- Part of a dry transformer. It lies between a steel clamp beam and the resin blocks on which the coils stand.
- The beam's top flange is flat, 65 wide and 1530 long.
- Six blocks stand along it, with their feet 15 mm above the flange. Each bears on roughly 3000 mm².
- Load: about 610 N of coil weight on each block, plus clamping from above.
- It should even out small differences in block height and soften the core's 100 Hz hum.
- Warm, dry air. The windings may reach 150 °C, but lie at least 70 mm above the blocks' feet.
- It is never removed in service.
- 120 needed a year.

Hard resin on bare steel would rest on its highest points, so a soft layer is needed along the whole beam. One strip 1530 × 65 × 15 mm serves all six blocks. Separate pads would each have to be placed and could creep out.

Weight alone presses with 610/3000 = 0.2 MPa, which is light for solid rubber. EPDM stands long warmth better than natural rubber, and no oil is present that would attack it.

The strip is cut from 15 mm sheet as a plain rectangle without holes. It is glued to the flange, so the blocks can be set anywhere along it while the coils are lined up.

CAD program (FreeCAD, mm):

```python
"""Block cushion."""

import FreeCAD as App
import Part
from FreeCAD import Vector

YOKE_DZ = 660
CLAMP_H = 150
CLAMP_W = 65
CLAMP_Y = 765
HV_H = 960
BLOCK_H = 90
CUSHION_T = YOKE_DZ - CLAMP_H / 2 - HV_H / 2 - BLOCK_H


def make_block_cushion():
    """A strip along a lower clamp, on which its six coil blocks stand."""
    return Part.makeBox(CLAMP_W, 2 * CLAMP_Y, CUSHION_T, Vector(-CLAMP_W / 2, -CLAMP_Y, 0))


result = make_block_cushion()
Part.show(result)
```
